The hand of a child's prosthesis turns on the forearm and is held there by a ring that also sets how stiffly it turns. From the forearm's end face, a stub 12.5 mm long carries a coarse outside thread, 29 mm across, 3 mm pitch and 1.2 mm deep, with 24 notches round it centred at 7 mm for an M2 lock screw; the hand, in one piece, has a 26 mm flange from 13.3 to 16.8 mm, a 20 mm neck, and a heel 33 mm across that starts at 21 mm. The ring must draw the flange toward the forearm against a 65 N rubber washer, with 0.8 mm of take-up for wear, bear 0.7 N m of tilt, run smoothly from the 38 mm forearm to the heel and carry sunk paw prints; 200 are made a year.

The neck lies between a flange and a heel that are both wider than it, so no closed ring can be slipped on, and a split one would need screws in a thin wall. The collar is therefore sintered in PA12 round the neck, in the same build as the hand. Its lip is 3.2 mm thick in the 4.2 mm between flange and heel, with a 21 mm bore on the 20 mm neck: 0.5 mm of loose powder on every side once the lip is centred there. The model shows the collar drawn up, its lip against the flange at 16.8 mm, where the two would fuse; for the build it must be moved 0.5 mm toward the heel.

The inside thread is 0.3 mm larger in radius than the stub's, so it runs as printed. The collar starts 1 mm from the forearm's face, which leaves room for the 0.8 mm of take-up. Outside it tapers from 37.6 to 33.5 mm to meet both neighbours. A 3 mm radial hole at 7 mm takes a brass insert for the lock screw, over the notches. Five paw prints are sunk 0.7 mm, so they cannot rub off.

The model, in FreeCAD:

```python
"""Wrist collar."""

import math
import FreeCAD as App
import Part
from FreeCAD import Vector

LEAD_IN = 0.3
FOREARM_PROFILE = [(-2, 30), (16, 29.2), (34, 28.1), (64, 26.1), (80, 24.7), (94, 22.8), (112, 20.4), (125.5, 18.9)]
FOREARM_END = FOREARM_PROFILE[-1][0]
COLLAR_SEAM, COLLAR_LENGTH, COLLAR_REAR_D, COLLAR_FRONT_D = 1, 20, 37.6, 33.5
POWDER_GAP = 0.5
THREAD_D, THREAD_PITCH, THREAD_DEPTH, THREAD_PLAY, SPIGOT_LENGTH = 29, 3, 1.2, 0.3, 12.5
THREAD_DRAWN_UP = 0.27  # the play between the flanks that tightening takes up
THRUST_GAP = 0.8  # between the flange and the spigot's rim: the collar can be taken up by six notches
FLANGE_T = 3.5
NECK_D = 20
SPIGOT_END = FOREARM_END + SPIGOT_LENGTH
FLANGE_X = SPIGOT_END + THRUST_GAP
WRIST_SCREWS_AT = 330  # bearing of the collar's lock screw
LOCK_Z = 7
ADJUSTER_D = 2
INSERT_WALL = 0.5
RELIEF = 0.7
PAW_HEEL = [(0.3, 0), (-0.5, 1.5), (-2, 2.2), (-3.2, 3.2), (-4.4, 2.2), (-3.8, 0)]
PAW_TOES, PAW_TOE = [(3.1, 1.4, 8), (0.9, 3.7, 22)], (1.9, 1)
PAW_CLAW = [(1.3, -0.5), (3, 0), (1.3, 0.5)]  # on hand and collar
COLLAR_PAWS = [(13.5, 154, -65), (7, 205, -55), (8, 88, -55), (13.5, 20, -65), (8, 290, -55)]
ORIGIN, Z_AXIS = Vector(0, 0, 0), Vector(0, 0, 1)


def polar(radius, degrees):
    return radius * math.cos(math.radians(degrees)), radius * math.sin(math.radians(degrees))


def polygon(points):
    """A closed wire through 3D points."""
    return Part.makePolygon(points + points[:1])


def skin_under(above, outward):
    """The point of the collar's conical skin level with a point outside it, and the skin's normal there."""
    slope = (COLLAR_REAR_D - COLLAR_FRONT_D) / 2 / (COLLAR_LENGTH - COLLAR_SEAM)
    radius = COLLAR_REAR_D / 2 - slope * (above.z - COLLAR_SEAM)
    distance = above.dot(outward)
    aside = above.x ** 2 + above.y ** 2 - distance ** 2
    spot = above + outward * (math.sqrt(radius ** 2 - aside) - distance)
    normal = Vector(spot.x / radius, spot.y / radius, slope)
    normal.normalize()
    return spot, normal


def paw_print(plane):
    """The five hollows of a paw print, sunk into the skin that lies under the plane; the toes point along its X."""
    outline = PAW_HEEL + [(x, -y) for x, y in PAW_HEEL[-2:0:-1]]
    heel = Part.BSplineCurve()
    heel.interpolate(Points=[Vector(x, y, 0) for x, y in outline], PeriodicFlag=True)
    pads = [Part.Face(Part.Wire(heel.toShape()))]

    toe = Part.Face(Part.Wire(Part.Ellipse(ORIGIN, *PAW_TOE).toShape()))
    claw = Part.Face(polygon([Vector(x, y, 0) for x, y in PAW_CLAW]))
    toe = toe.fuse(claw).removeSplitter().Faces[0]
    for x, y, splay in PAW_TOES:
        for side in (1, -1):
            pads.append(toe.rotated(ORIGIN, Z_AXIS, side * splay).translated(Vector(x, side * y, 0)))

    y_dir = plane.Rotation.multVec(Vector(0, 1, 0))
    z_dir = plane.Rotation.multVec(Z_AXIS)
    hollows = []
    for pad in pads:
        center = pad.CenterOfMass
        spot, normal = skin_under(plane.multVec(center), z_dir)
        x_dir = y_dir.cross(normal)
        floor = App.Placement(spot - normal * RELIEF, App.Rotation(x_dir, normal.cross(x_dir), normal, "ZXY"))
        pad = pad.translated(center * -1).transformed(floor.toMatrix())
        hollows.append(pad.extrude(normal * (3 * RELIEF)))
    return hollows


def thread_grooves(open_r, root_r, shift):
    """The wrist thread's groove about Z, turn by turn."""
    wide, narrow = 0.41 * THREAD_PITCH, 0.15 * THREAD_PITCH
    way = Part.Wire(Part.makeHelix(THREAD_PITCH, THREAD_PITCH, root_r))
    profile = polygon([Vector(open_r, 0, -wide), Vector(root_r, 0, -narrow),
                       Vector(root_r, 0, narrow), Vector(open_r, 0, wide)])
    turn = way.makePipeShell([profile], True, True)
    return [turn.rotated(ORIGIN, Z_AXIS, 25).translated(Vector(0, 0, (k + shift) * THREAD_PITCH)) for k in range(5)]


def make_wrist_collar():
    """A union nut along Z, sintered round the palm's neck in the same build. It stands clear of the forearm, so that it can be taken up."""
    crest = THREAD_D / 2 - THREAD_DEPTH + THREAD_PLAY
    root, lip = THREAD_D / 2 + THREAD_PLAY, NECK_D / 2 + POWDER_GAP
    lip_z = FLANGE_X + FLANGE_T - FOREARM_END
    section = [(root + LEAD_IN, COLLAR_SEAM), (COLLAR_REAR_D / 2, COLLAR_SEAM), (COLLAR_FRONT_D / 2, COLLAR_LENGTH),
               (lip, COLLAR_LENGTH), (lip, lip_z), (crest, lip_z), (crest, COLLAR_SEAM + 1.5)]
    part = Part.Face(polygon([Vector(x, 0, z) for x, z in section])).revolve(ORIGIN, Z_AXIS, 360)

    for groove in thread_grooves(crest - 0.1, root, THREAD_DRAWN_UP / THREAD_PITCH - 0.5):
        part = part.cut(groove)

    part = part.cut(Part.makeCylinder(ADJUSTER_D / 2 + INSERT_WALL, COLLAR_REAR_D,
                                      Vector(0, 0, LOCK_Z), Vector(*polar(1, WRIST_SCREWS_AT), 0)))

    for z, bearing, heading in COLLAR_PAWS:
        outward = Vector(*polar(1, bearing), 0)
        above = App.Placement(Vector(*polar(COLLAR_REAR_D, bearing), z),
                              App.Rotation(Z_AXIS, outward.cross(Z_AXIS), outward, "ZXY"))
        turned = App.Placement(ORIGIN, App.Rotation(Z_AXIS, -heading))
        for hollow in paw_print(above * turned):
            part = part.cut(hollow)
    return part


result = make_wrist_collar()
Part.show(result)
```
